A small slider presses a ball bearing on 1.75 mm filament, against a toothed feed wheel.

- Pocket that guides it: 12 mm deep, 16 mm high, 12.4 mm long in the direction of travel, with 2.5 mm corner radii. It is closed by a plate once the slider is in.
- Travel: 1.2 mm.
- Bearing: 3 x 10 x 4 mm, on a 3 mm pin, 10 mm long. Its middle lies 5 mm from the pocket's floor, at half the pocket's height.
- With the slider at the front end, the bearing must stand 1.5 mm out of the pocket, which leaves a nip of 1.3 mm.
- A 4.6 mm coil spring pushes on the back, in line with the bearing, with 30 N.
- Dust from the filament gets in.
- 300 a year.

The pocket's length less the travel gives 11.2 mm. Across, I leave 0.05 mm on each side, so the slider is 11.9 x 15.9 mm: free to move, while the play lets it tilt by only half a degree across the pocket's depth and one degree across its height. The corners have 2.6 mm radii and clear the pocket's. They leave only 6 mm of straight flank, hence the full degree, but that tilt is about the pin's direction and doesn't set the bearing askew.

The bearing has a radius of 5 mm and must stand out 1.5 mm, so its pin sits 3.5 mm behind the front. A 4.6 mm slot, open at the front and at both ends, takes the bearing with 0.3 mm on each side and leaves dust some room. It ends 2.2 mm before the back, and that wall takes the spring.

The pin lies in both cheeks of the fork. Under 30 N over a 4.6 mm span it sees about 13 MPa. With so little load, 6061 milled from plate is enough, with the pin hole reamed through.

The model, in CadQuery:

```python
"""Idler slide, placed as in the print head: the pocket's floor is at x = -11, its front end at y = 2 and its half height at z = -109. The slide travels along y."""

import cadquery as cq

WAVE_FACE = 19
RING_Z = (-59.5, -21)
J6_SEAT = RING_Z[0]
J6_FACE = J6_SEAT - WAVE_FACE
FLANGE_T = 7.5
FLANGE_Z = J6_FACE - FLANGE_T
HEAD_UNDER = FLANGE_Z - 5
WEB_X = (1, 5)
FILAMENT_X = -6
FEED_Z = HEAD_UNDER - 18
IDLER_AT = (5.5, FEED_Z)
SLIDE_X = (-11, WEB_X[0])
SLIDE_Y = (2, 13.2)
SLIDE_HALF = 8
SLIDE_PLAY = 0.05
SLIDE_FACES = (SLIDE_X[0] + SLIDE_PLAY, SLIDE_X[1] - SLIDE_PLAY)
SLIDE_LENGTH = SLIDE_FACES[1] - SLIDE_FACES[0]

slide = (
    cq.Workplane("YZ", origin=(SLIDE_FACES[0], sum(SLIDE_Y) / 2, IDLER_AT[1]))
    .rect(SLIDE_Y[1] - SLIDE_Y[0], 2 * (SLIDE_HALF - SLIDE_PLAY))
    .extrude(SLIDE_LENGTH)
    .edges("|X")
    .fillet(2.6)
)

slide_fork = (
    cq.Workplane("XZ", origin=(FILAMENT_X, 11, IDLER_AT[1]))
    .rect(2 * 2.3, 2 * 11)
    .extrude(11 - SLIDE_Y[0] + 1)
)

slide_pin_hole = (
    cq.Workplane("YZ", origin=(SLIDE_FACES[0] - 1, *IDLER_AT))
    .circle(3 / 2)
    .extrude(SLIDE_LENGTH + 2)
)

result = slide.cut(slide_fork).cut(slide_pin_hole)
```
